- Locates the rear ends of 20 lift-out baths in a stainer's basin.
- Datum: y from the first bath's centre, z from the basin floor, x forward from the comb's front face.
- Baths: every 50, standing on the floor, ends at x 0.5. Each has a pair of ribs, 2.8 long, from z 46 to 78; over both they are 11.6 wide at the top and taper to 11.0 at the bottom.
- Some baths have a water neck, 11 in diameter, at z 12, pointing backward. All baths drop in from above.
- Drain: a 30 mm hole in the floor, centred at x 0.5, y 75. It must stay open.
- A water manifold stands behind, from x -3.5 back and z 21 up, at y 116 to 276.
- Basin: stainless 316, inside from y -26 to 976, rear wall at x -25.5.
- A hand may push a bath sideways with 20 N.
- Water, ethanol, xylene. 300 a year.

One folded strip can locate all 20 baths, so there is nothing to align bath by bath. It is 1.5 mm stainless 316, to weld to the basin and stand the reagents, laser cut and folded into an angle. The wall is 61 mm high, and a 20 mm foot runs back under the manifold.

Each slot is 12 mm wide: about 0.5 mm a side round the ribs, which have tapered to about 11 mm where it holds them, and 0.5 mm round the water neck. It reaches down to 6 mm above the floor, just below the neck. The mouth flares by 3.5 mm a side, so a bath finds its place when lowered by hand.

At the drain a notch 30 mm wide and 12 mm high passes through foot and wall. The tooth above it stands on two legs 4 mm wide. A 20 N push on the ribs there gives about 12 MPa, so they are enough.

The strip is 992 mm long and stops 5 mm short of each basin end.

The part in CadQuery (millimetres):

```python
"""Rear comb, in the stainer's coordinates: the brief's datum lies at x 188.5, y 56, z 54."""

import cadquery as cq

T = 1.5
CORNER = 2 * T + 0.5  # the slots' flare ends this far below the top edge
BASIN_X0 = 163
BASIN_Y0 = 30
BASIN_Y1 = 1032
FLOOR = 54
STATIONS, PITCH, FIRST = 20, 50, 56
STATION_Y = [FIRST + PITCH * k for k in range(STATIONS)]
ROW_X = 255
BAY_L = 133
RAIL_TOP = 115
REAR_SLOT_W, FLARE, FLARE_H = 12, 3.5, 7
SUMP_Y = FIRST + 1.5 * PITCH
SUMP_BORE = 30
PORT_Z = 66


def both_sides(half):
    """Corners (u, ...) with their mirror images at -u."""
    return [(-u, *rest) for u, *rest in half[::-1]] + half


def station_slots(part, face, wide, bottom):
    """A slot at each station, flared to lead a bath's ribs in."""
    throat = RAIL_TOP - CORNER - FLARE_H
    slot = (
        cq.Workplane("YZ")
        .polyline(both_sides([(wide / 2, bottom), (wide / 2, throat), (wide / 2 + FLARE, throat + FLARE_H), (wide / 2 + FLARE, RAIL_TOP)]))
        .close()
        .extrude(5, both=True)
    )
    for y in STATION_Y:
        part = part.cut(slot.translate((face, y, 0)))
    return part


face = ROW_X - BAY_L / 2
part = (
    cq.Workplane("XZ", origin=(0, BASIN_Y1 - 5, 0))
    .moveTo(face - 20, FLOOR)
    .lineTo(face - 2 * T, FLOOR)
    .tangentArcPoint((2 * T, 2 * T))
    .lineTo(face, RAIL_TOP)
    .lineTo(face - T, RAIL_TOP)
    .lineTo(face - T, FLOOR + 2 * T)
    .tangentArcPoint((-T, -T))
    .lineTo(face - 20, FLOOR + T)
    .close()
    .extrude(BASIN_Y1 - BASIN_Y0 - 10)
)
part = station_slots(part, face, REAR_SLOT_W, PORT_Z - REAR_SLOT_W / 2)  # any station beyond the manifold takes a rinse bath's port
part = part.cut(  # bridges the sump
    cq.Workplane("XY", origin=(BASIN_X0, SUMP_Y, FLOOR))
    .box(face - BASIN_X0, SUMP_BORE, PORT_Z - FLOOR, centered=(False, True, False))
)

result = part
```
